- This plate closes the top of a cryopump's vacuum vessel and carries its neck, ports and lifting bosses. Datum: its top face and centre.
- Vessel wall: 312 mm outside, 308 mm inside, ending 5 mm below the datum.
- Neck tube: 110 mm outside, 104 mm inside, its end also 5 mm below. A cold head 96 mm wide is lowered through it.
- Four ports at 136 mm radius, at 0, 90, 180 and 270°: 28 mm bodies that stand on the top face, with 24.8 mm spigots reaching 8 mm down.
- Four lifting bosses on a 281 mm circle, at 45° to the ports: 16 mm bodies with spigots 11.8 mm across and 2.5 mm long.
- Outside the neck's bore, cold copper starts 35 mm below the datum.
- Vacuum below 1e-6 Pa under 0.1 MPa of atmosphere; the 50 kg pump hangs from the bosses. Up to 70 °C.
- Needed: 300 a year, joined permanently and leak-tight.

Atmosphere pushes on a disc 308 mm across with a large hole in its middle, and that sets the thickness. At 8 mm, a plain disc sees 1.24 × 0.1 × 154² / 8² = 46 MPa. The hole may double this to 92 MPa, against a yield of about 205 for 304 stainless. By the same sum 5 mm would reach 235 MPa.

I turn it from plate, so that rim, spigot and neck socket share one centre. The 307.8 mm spigot drops 3 mm into the wall and locates the plate for welding. The neck's socket is 110.2 mm wide and 5 mm deep, over a 104 mm bore that continues the neck's.

The four 25 mm port holes go right through, so the port spigots end flush on the vacuum side, where they can be welded without an open crevice. The boss seats are blind, 12 mm wide and 3 mm deep, and don't pierce the vacuum wall. The top rim has a 4 mm bevel. Electropolishing follows welding.

CAD program (OpenSCAD, mm):

```openscad
// Base plate.

$fn = 360;

WELD = 0.2;
SHELL_D = 312;
SHELL_T = 2;
BASE_T = 8;
BASE_BEVEL = 4;
SOCKET = 5;
NECK_D = 110;
NECK_BORE = 104;
BOSS_PCD = 281;
BOSS_SPIGOT = 12;
BOSS_SINK = 3;
PORT_R = 136;
PORT_SPIGOT = 25;

eps = 0.01;

SQUARE = [0:90:270];
DIAGONAL = [45:90:315];

// Places its children on a pitch circle.
module on_circle(pcd, angles) {
    for (a = angles)
        rotate([0, 0, a])
            translate([pcd / 2, 0, 0])
                children();
}

// Half section of the plate, with the stepped neck bore and the bevelled rim.
module section() {
    shell_r = SHELL_D / 2;
    spigot_r = (SHELL_D - 2 * SHELL_T - WELD) / 2;
    neck_r = (NECK_D + WELD) / 2;

    polygon([
        [NECK_BORE / 2, -BASE_T],
        [spigot_r, -BASE_T],
        [spigot_r, -SOCKET],
        [shell_r, -SOCKET],
        [shell_r, -BASE_BEVEL],
        [shell_r - BASE_BEVEL, 0],
        [neck_r, 0],
        [neck_r, -SOCKET],
        [NECK_BORE / 2, -SOCKET]
    ]);
}

difference() {
    rotate_extrude()
        section();

    on_circle(2 * PORT_R, SQUARE)
        translate([0, 0, -BASE_T - eps])
            cylinder(d = PORT_SPIGOT, h = BASE_T + 2 * eps);

    on_circle(BOSS_PCD, DIAGONAL)
        translate([0, 0, -BOSS_SINK])
            cylinder(d = BOSS_SPIGOT, h = BOSS_SINK + eps);
}
```
